On a robot's driven wheel, a splined hub is held endwise on its shaft by one M12 screw in the shaft's end. This piece spreads the screw's force onto the hub. The hub's end face is 66.8 mm across, and its spline slots open the bore to 34 mm. The shaft ends 2 mm below that face, so it gives no support. The screw head is 18 mm across flats, and tightening pulls with about 40 kN. The screw is 35 mm long and should enter the shaft by at least 20 mm. The wheel's 67 mm centre hole must pass over everything. Wet soil reaches the joint. Two per machine make 40 a year.

The piece works as a small plate over a 34 mm opening, pushed in its middle by the screw head. Across a diameter the bending moment is about 40,000 × (17 − 9) / π = 102 N m.

At 10 mm thickness, 50 mm diameter and a 13 mm hole, the section modulus across that line is 37 × 10² / 6 = 617 mm³, so the stress is 165 MPa. A 5 mm plate would reach four times that and dish, and the screw would lose its tension. S355 at 10 mm has enough reserve.

The 50 mm diameter leaves an 8 mm wide seat round the slots and passes easily through the wheel. The screw still enters the shaft by 35 − 10 − 2 = 23 mm.

A plain disc with one hole is cut by laser from plate. It is tumbled to break the edges and zinc plated against the wet.

The part in build123d (millimetres):

```python
"""Hub washer."""

from build123d import *

END_PLATE = (50, 10)


def rod(d, start, end, centre=(0, 0), mode=Mode.ADD):
    """Adds a cylinder along z to the piece that is being built."""
    with Locations((*centre, (start + end) / 2)):
        Cylinder(d / 2, abs(end - start), mode=mode)


END_PLATES = {"hub_washer": (*END_PLATE, 13), "pin_washer": (56, 6, 11)}  # diameter, thickness, hole


def make_ring(bore, outside, width, start=0):
    with BuildPart() as ring:
        rod(outside, start, start + width)
        rod(bore, start, start + width, mode=Mode.SUBTRACT)
    return ring.part


name = "hub_washer"

d, thickness, hole = END_PLATES[name]

result = make_ring(hole, d, thickness)
```
